A small stream of pure water, 0.5 L/min at up to 95 °C and 40 bar, is taken from an electrolyser loop to a cooler ahead of its ion-exchange resin. The loop is on the stack's oxygen side, so the tube must be clean for oxygen service. The tube joins two fittings for 10 mm tube that both face backward (+y): with the first seat as datum, the second is at x -355, y -45, z +45, and each nut covers the first 12 mm. In between, at x -210, z +23, a pump's inlet nut, 37 mm over its corners, lies along y from +33 to +75, where the pump's face begins, with a 20 mm tube leading forward from it; the bender has a 25 mm former, and 40 tubes are needed a year.

The direct way across would run into the pump's inlet nut, so the tube climbs over it. It goes 55 back, rises 95, slopes down to the second fitting's height and comes 100 forward. Where it crosses the nut its underside is about 19 above the corners, and its back is 15 in front of the pump's face.

All three bends use the 25 mm former: 90°, 98° and 90°. The shortest end keeps 30 straight, of which 18 lie outside the nut. Both ends point the same way, so the tube slides 12 backward out of both seats, within the 15 in front of the pump.

The material is 316L, passivated, because anything that dissolves into this water loads the resin. Oil left from bending must not meet oxygen at 40 bar either, so the bent tube is degreased for oxygen service as it is passivated, and stays capped until it is fitted. A 1 mm wall carries 40 bar at 4 x 8 / 2 = 16 MPa, and 0.5 L/min moves at only 0.17 m/s in the 8 mm bore.

The model, in FreeCAD:

```python
"""Side stream tube."""

import math
import FreeCAD as App
import Part
from FreeCAD import Vector

Y, Z = Vector(0, 1, 0), Vector(0, 0, 1)


def polar(radius, angle):
    return Vector(radius * math.cos(math.radians(angle)), radius * math.sin(math.radians(angle)), 0)


GAS = 10  # tube diameter
TUBE_WALLS, BEND_RADIUS = {GAS: 1}, {GAS: 25}
ELBOW_RISE, ELBOW_SEAT = 20, 20
INLINE = {"Swivel adapter": 35, "Needle valve": 50, "Conductivity cell": 60}  # face to face
PANEL_Y = 540
STANDOFF = 110
PLANT_Y = PANEL_Y + STANDOFF
HEADS = {"Medium bottom head": 45, "Small bottom head": 0}  # radius of the G1/4 ports round the middle
VESSELS = {  # middle of its bottom face, bottom head
    "cooler": (Vector(1090, PLANT_Y, 480), "Medium bottom head"),
    "resin cooler": (Vector(735, PLANT_Y, 380), "Small bottom head"),
}


def bottom(name, angle=0, *inline):
    """The mouth of a port under the vessel, below the valves and the like screwed into it."""
    foot, head = VESSELS[name]
    return foot + polar(HEADS[head], angle) - Z * sum(INLINE[unit] for unit in inline)


SIDE_STREAM = bottom("cooler", 90, "Swivel adapter", "Needle valve", "Conductivity cell")


def seat(mouth):
    """Where a tube ends in the elbow on that port."""
    return mouth - Z * ELBOW_RISE + Y * ELBOW_SEAT


def jumper_path(start, end, level, bends):
    a, b = seat(start), seat(end)
    return [a, *(Vector(x, level, z) for x, z in ((a.x, a.z), *bends, (b.x, b.z))), b]


def fillet_polyline(points, radius):
    edges, at = [], points[0]
    for before, corner, after in zip(points, points[1:], points[2:]):
        u, v = (before - corner).normalize(), (after - corner).normalize()
        half = u.getAngle(v) / 2
        reach = radius / math.tan(half)
        start, end = corner + u * reach, corner + v * reach
        middle = corner + (u + v).normalize() * (radius / math.sin(half) - radius)
        edges += [Part.makeLine(at, start), Part.Arc(start, middle, end).toShape()]
        at = end
    edges.append(Part.makeLine(at, points[-1]))
    return Part.Wire(edges)


def swept_tube(path, origin, way, d):
    outer, inner = (
        path.makePipeShell([Part.Wire(Part.makeCircle(radius, origin, way))], True, False)
        for radius in (d / 2, d / 2 - TUBE_WALLS[d])
    )
    return outer.cut(inner)


d, points = GAS, jumper_path(SIDE_STREAM, bottom("resin cooler"), 770, ((SIDE_STREAM.x, 410),))
points = [p - points[0] for p in points]
path = fillet_polyline(points, BEND_RADIUS[d])

result = swept_tube(path, points[0], points[1] - points[0], d)
Part.show(result)
```
